- A correction weight of 1 g for a fan wheel. The balancing machine names the place, and a worker sets it there by hand.
- Rim: aluminium, 1.5 mm thick, 355 mm outside diameter, parallel to the axis. It is straight for 6 mm from its free edge.
- Room: up to R200 outside the rim, and 8 mm beyond its edge.
- At 1,900 rpm the weight is thrown outwards with 0.001 x 199² x 0.177 = 7 N. It must not creep along or off the rim for five years, nor when the wheel is wiped.
- Thumb force of at most 50 N, no tools, no glue.
- Room air, some condensation.
- Two on a typical fan: 40,000 a year.

Held by its own tension, the clip can sit anywhere on the rim without a hole or glue. That calls for spring steel, stamped and formed from 0.4 mm strip and blackened.

It is a hairpin. Unstressed, its legs stand 1.13 mm apart at the waist, so a 1.5 mm rim forces them open. The rim's curve adds 0.18 mm over the clip's length. I estimate the grip at 48 N, to be tested. The waist lies 5.7 mm in from the edge, still on the straight part of the rim. The 7 N is carried by the inner leg, which bears on the rim.

The lips flare by 30° to a mouth of 2.3 mm, so the clip starts on the edge by itself. I expect about 40 N to push it home. All bends have an inside radius of 2 mm, five thicknesses, so the hard strip does not crack.

The strip is 19.2 mm long when flat. At 16 mm wide it weighs 19.2 x 16 x 0.4 x 0.00785 = 0.96 g.

CAD program (CadQuery, mm):

```python
"""Balance clip. A hairpin, drawn free, whose legs pinch the rim and whose flared lips lead it in; the inside of its back lies at z = 0."""

from math import cos, radians, sin
import cadquery as cq

CLIP_L = 16
CLIP_T = 0.4
CLIP_BEND = 2
CLIP_BACK = 0.6
CLIP_LEG, CLIP_LEAN, CLIP_LIP, CLIP_FLARE = 1.1, 40, 0.5, 30


def polar(r, angle):
    return cq.Vector(r * cos(radians(angle)), r * sin(radians(angle)))


length = CLIP_L

jaw = CLIP_BEND + CLIP_T
# centres of the two bends of the right leg
corner = cq.Vector(CLIP_BACK / 2, -CLIP_BEND)
knee = corner + polar(CLIP_BEND + jaw, -CLIP_LEAN) + polar(CLIP_LEG, 270 - CLIP_LEAN)

clip = (
    cq.Workplane("XZ")
    # inside, from the back down to the lip
    .lineTo(CLIP_BACK / 2, 0)
    .tangentArcPoint(corner + polar(CLIP_BEND, -CLIP_LEAN), relative=False)
    .polarLine(CLIP_LEG, 270 - CLIP_LEAN)
    .tangentArcPoint(knee + polar(jaw, 180 + CLIP_FLARE), relative=False)
    .polarLine(CLIP_LIP, CLIP_FLARE - 90)
    # outside, from the lip up to the back
    .polarLine(CLIP_T, CLIP_FLARE)
    .polarLine(CLIP_LIP, CLIP_FLARE + 90)
    .tangentArcPoint(knee + polar(CLIP_BEND, 180 - CLIP_LEAN), relative=False)
    .polarLine(CLIP_LEG, 90 - CLIP_LEAN)
    .tangentArcPoint((CLIP_BACK / 2, CLIP_T), relative=False)
    .lineTo(0, CLIP_T)
    .close()
    .extrude(length / 2, both=True)
    .mirror("YZ", union=True)
)

result = clip
```
